An X-ray detector turns under the foot of a motorised slide. This part joins the detector's bearing to the slide. Datum: the beam axis, and the bearing's mounting plane; x points forward, z away from the detector.

- Bearing: 165 mm outside, 80 mm bore. Its fixed outer ring has ten M5 screws on a 148 mm circle, the first at 18°. The turning inner ring, 124 mm outside, is flush with it, and must run free.
- The detector's lines pass through the bore.
- The turning motor's foot takes three M4 screws at (-100, 42), (-130, 42) and (-130, 3).
- The slide's face is at x = -154, with M8 screws at y = ±20 and ±72, z = 9.
- Covers sit on 30 mm posts, their inner faces at y = ±115, the posts at x = -130 and 40, z = 9.
- At x = -122 a drive shaft ends at z = 22.
- Load: 29 kg, centred 150 mm below the plane, in any attitude.
- 200 a year.

With the beam tilted about 45°, 29 kg pulls with a lever of 215 mm from the slide: 61 N m. A plate 170 mm wide and 18 mm thick sees 61,000 / (170 x 18² / 6) = 7 MPa at its root. Thickness comes from the edge threads instead: an 8 mm hole in the middle of 18 mm keeps 5 mm on each side, and the plate stays 4 mm clear of the drive shaft.

It is milled from 6061-T6 plate, since the bearing needs a flat seat and the other faces carry only holes. A relief, 134 mm across and 1.5 mm deep, frees the turning ring and leaves the fixed one supported outside it. The lines pass a 76 mm port.

The width of 170 mm puts both sides 30 mm from the covers, so the posts screw straight into its edges. The front reaches x = 88, just past the bearing, with 40 mm corners. Four holes, 22 mm deep, take the slide's M8 screws. The outer two run 0.5 mm into the ends of the posts' holes at x = -130. That harms no thread in use: the slide's screws reach 18 mm in, the posts' studs 8 mm.

CAD program (CadQuery, mm):

```python
"""Head plate. The bearing's mounting plane, z = 0 in the brief, is z = 612 here."""

import cadquery as cq

SLIDE_X = (-166, -154)
SLIDE_HALF = 85
HEAD_Z = (612, 630)
HEAD_SCREWS = (-72, -20, 20, 72)
TOWER_POSTS = [(-130, 621), (40, 621)]
TURN_MOTOR = (-104, -15)
TURN_SCREWS = [(4, -27), (-26, -27), (-26, 12)]
TURN_RELIEF = (134, 1.5)
TURN_BOLTS = (74, 10, 18)
TURN_BORE = 76


def turn_seat(face, thick):
    """Port, relief and screw holes for a crossed-roller ring and its gearmotor."""
    seat = cq.Workplane("XY", origin=(0, 0, face))
    radius, count, start = TURN_BOLTS
    screws = [(TURN_MOTOR[0] + x, -(TURN_MOTOR[1] + y)) for x, y in TURN_SCREWS]
    return (
        seat.circle(TURN_BORE / 2).extrude(thick)
        .union(seat.circle(TURN_RELIEF[0] / 2).extrude(TURN_RELIEF[1]))
        .union(seat.polarArray(radius, start, 360, count).circle(5 / 2).extrude(thick))
        .union(seat.pushPoints(screws).circle(4 / 2).extrude(thick))
    )


(low, top), back = HEAD_Z, SLIDE_X[1]
plate = (
    cq.Workplane("XY", origin=(0, 0, low))
    .polyline([(back, -SLIDE_HALF), (88, -SLIDE_HALF), (88, SLIDE_HALF), (back, SLIDE_HALF)])
    .close()
    .extrude(top - low)
    .edges("|Z and >X")
    .fillet(40)
)
plate = plate.cut(turn_seat(low, top - low))
plate = plate.cut(
    cq.Workplane("YZ", origin=(back, 0, (low + top) / 2))
    .pushPoints([(y, 0) for y in HEAD_SCREWS])
    .circle(8 / 2)
    .extrude(22)
)
for side in (-1, 1):
    plate = plate.cut(
        cq.Workplane("XZ", origin=(0, side * SLIDE_HALF, 0))
        .pushPoints(TOWER_POSTS)
        .circle(5 / 2)
        .extrude(side * 12)
    )

result = plate
```
